A robot joint's plastic cap has to keep dust and splashed drinks out of the electronics behind it, to IP54.

- The housing is a round barrel, 106 mm outside and 100 mm inside. Its end is cut at 9° to square.
- The cap's rim lies parallel to that cut. It is 2.5 mm wide. The cap tapers by 3°, so the rim's outer edge lies between 0.1 mm outside the barrel's (where the barrel is shortest) and 0.8 mm inside it (where it is longest). Posts inside hold it 1.35 mm away, whatever the seal's force.
- Eight tongues on the cap reach into the bore, 0.15 mm from its wall. The seal must not get between them and the wall.
- Three small screws close the cap, so the seal must be soft.
- Dealers open the cap for service; the seal should stay with it.
- 4,500 a year.

A barrel cut at a slant ends in an ellipse, so a round ring would not lie on the rim. This one is 106.9 × 105.6 mm outside and 101.2 × 100 mm inside. Those are the barrel's diameters divided by cos 9° along the slant, with the outer edge drawn 0.2 mm in so that the foam stays within the barrel's outline. It still shows as a thin line in the gap, and on the barrel's longer side it stands up to 0.4 mm out from the tapered cap.

Its inner edge is flush with the bore, which keeps it out of the tongues' way and still uses 2.8 mm of the barrel's 3 mm rim. The cap's narrower rim squeezes about 2.4 mm of that.

Closed-cell foam soaks up no liquid and yields to a light cap. It is 2 mm thick and squeezed to 1.35 mm, about a third, which also takes up small errors in the moulded rim. It is bonded to the cap, so it comes away with it.

A flat ring without holes is die cut from sheet.

The part in CadQuery (millimetres):

```python
"""Large cap gasket."""

import math
import cadquery as cq

SLANT = 9  # of the seam under the cap
CAP_FOAM = 2

r = 53  # barrel
bore_r = 50  # behind the motor

gasket_edges = [(edge_r / math.cos(math.radians(SLANT)), edge_r) for edge_r in (r - 0.2, bore_r)]

gasket = (
    cq.Workplane("XY")
    .ellipse(*gasket_edges[0])
    .ellipse(*gasket_edges[1])
    .extrude(CAP_FOAM)
)

result = gasket
```
